Each end of a lift chain has to be tied to two M8 screws that set its tension. The chain is an 08B-1, 17 mm wide over its pins and 11.8 mm high, and ends in an inner link. A hardened pin, 4.45 × 33 mm, goes through that link.

Put the origin on the pin's centre, with z along the chain, x along the pin and y toward the rear. The screws run parallel to z at x ±21, y 0, with their heads on the side away from the anchor. A lock nut sits on the other side.

Guards stand at x ±44 and y 36. Ahead, a cross tie passes at y −24. The pull is 3 kN at most and the chain never runs over a wheel here. Nothing may work loose out of sight inside the mast. Two per machine make 400 a year.

Pin and screws lie in one plane, so the pull can pass straight from one to the other. I use a plate 15 mm thick and 66 mm wide, with a slot for the chain. The slot is 18 mm wide, which leaves 0.5 mm on each side, and is closed at the rear.

The pin's 4.5 mm hole runs across both prongs and through the two 9 mm screw holes. The pin ends at x ±16.5 and the screws' flanks begin at ±17. Once the screws are in, the pin can't leave, so it needs no clip.

Between slot and screw hole each prong is 7.5 mm wide. The pin presses there with 3,000 / (2 × 7.5 × 4.5) = 44 MPa, which S235 bears easily. In y the plate runs from −12 to 32.5, inside the guards.

The laser cuts the profile. The long pin hole is drilled from both sides so that it meets in the middle.

The part in CadQuery (millimetres):

```python
"""Chain yoke. The pin's centre lies at x 0, y CHAIN_Y (334.5), z 0; the axes point as in the brief."""

import math
import cadquery as cq

SIDES = (1, -1)  # left, right
CLEAR = {3: 3.4, 4: 4.5, 5: 5.5, 6: 6.6, 8: 9, 10: 11, 12: 13.5}

LIFT_CHAIN = dict(pitch=12.7, roller=8.51, inside=7.75, width=17, height=11.8, teeth=15, links=362)  # 08B-1
LIFT_Y = 304
LIFT_R = LIFT_CHAIN["pitch"] / 2 / math.sin(math.pi / LIFT_CHAIN["teeth"])
CHAIN_Y = LIFT_Y + LIFT_R
CHAIN_LUG_T = 15
CHAIN_LUG_W = 66
CHAIN_LUG_REAR = 367
ADJUSTER_X = 21
CHAIN_PIN_D = 4.5
ADJUSTER_HOLES = [(s * ADJUSTER_X, 0) for s in SIDES]


def chain_fork(room):
    """A plate that straddles the chain with this much room."""
    front = CHAIN_Y - 12
    slot_w = LIFT_CHAIN["width"] + 2 * room
    slot_l = 12 + LIFT_CHAIN["height"] / 2 + room
    plate = (
        cq.Workplane("XY", origin=(0, front, 0))
        .box(CHAIN_LUG_W, CHAIN_LUG_REAR - front, CHAIN_LUG_T, centered=(True, False, True))
        .edges("|Z")
        .fillet(5)
    )
    slot = cq.Workplane("XY", origin=(0, front, 0)).box(
        slot_w, slot_l, 2 * CHAIN_LUG_T, centered=(True, False, True)
    )
    return plate.cut(slot)


adjuster_holes = (
    cq.Workplane("XY", origin=(0, CHAIN_Y, 0))
    .pushPoints(ADJUSTER_HOLES)
    .circle(CLEAR[8] / 2)
    .extrude(CHAIN_LUG_T, both=True)
)
# for the chain's end pin, which the two screws trap
pin_hole = (
    cq.Workplane("YZ", origin=(0, CHAIN_Y, 0))
    .circle(CHAIN_PIN_D / 2)
    .extrude(CHAIN_LUG_W, both=True)
)

result = chain_fork(0.5).cut(adjuster_holes).cut(pin_hole)
```
